A coating machine ends each coat by swinging a blade between source and wafer. We need the shaft that hangs from the drive in the chamber's ceiling and carries that blade; 40 a year.

Depths are from the ceiling. The drive's spindle is 6 mm thick, ends at 24, and has a 2 mm cross hole at 17 for a pin. Its bearing flange reaches down to 8. The blade's underside belongs at 320. The blade is 1 mm thick with a 6.2 mm hole, and a hub with a 6 mm bore, 12 mm long, stands on it. An M4 set screw in the hub, at 313 and parallel to the spindle's cross hole, must come loose for cleaning without marking the fit.

The shaft swings 70° in half a second, with up to 0.6 N·m. A turning disc's rim passes 15 mm from its axis. High vacuum: no closed pockets. Metal vapour settles on everything.

The shaft must join a 6 mm spindle above to a 6 mm hub 300 mm lower. I turn it from 14 mm bright bar in 304, which suits the vacuum and needs no coating.

Its upper end is a socket, 6.02 mm in bore and 17 mm deep, with 4 mm of wall round the spindle. A 2 mm pin goes across both, so the drive can't slip: 0.6 N·m at 3 mm radius puts 100 N on each side of the pin. The spindle ends 3 mm above the socket's floor, and a 2 mm side hole vents that space.

The lower end is turned down to 5.98 mm for 13 mm, the height of blade and hub. The hub meets the shoulder, which sets the blade's height. The set screw bears on a flat, so any burr stays below the round and the hub still slides off.

At 7 mm radius the shaft clears the turning disc by 8 mm.

The part in FreeCAD (millimetres):

```python
"""Shutter shaft. z = 0 is its lower end, 320 below the chamber's ceiling, and z points up."""

import FreeCAD as App
import Part
from FreeCAD import Vector

SLIP = 0.02
CHAMBER_TOP = 1695
PLATE_T = 20
SHUTTER_Z = 1355
SHUTTER_PIN, SHUTTER_PIN_Z, SHUTTER_SHAFT_Z = (2, 14), -17, -10  # the cross pin and the shaft's top, from the chamber's ceiling
FRONT = Vector(1, 0, 0)
UP = Vector(0, 0, 1)

top, tip = CHAMBER_TOP - PLATE_T + SHUTTER_SHAFT_Z - SHUTTER_Z, (6 - SLIP) / 2

profile = [
    (0, 0), (tip - 0.5, 0), (tip, 0.5), (tip, 13),
    (7 - 0.5, 13), (7, 13 + 0.5), (7, top - 0.5), (7 - 0.5, top), (0, top),
]
points = [Vector(r, 0, z) for r, z in profile]
shaft = Part.Face(Part.makePolygon(points + points[:1])).revolve(Vector(0, 0, 0), UP, 360)

flat = Part.makeBox(0.5, 6, 8, Vector(2.5, -3, 3))
socket = Part.makeCylinder((6 + SLIP) / 2, 17, Vector(0, 0, top - 17))
pin_hole = Part.makeCylinder(SHUTTER_PIN[0] / 2, 16, Vector(-8, 0, top - SHUTTER_SHAFT_Z + SHUTTER_PIN_Z), FRONT)
vent = Part.makeCylinder(1, 8, Vector(0, 0, top - 15.5), FRONT)  # vent

for tool in (flat, socket, pin_hole, vent):
    shaft = shaft.cut(tool)

result = shaft.removeSplitter()
Part.show(result)
```
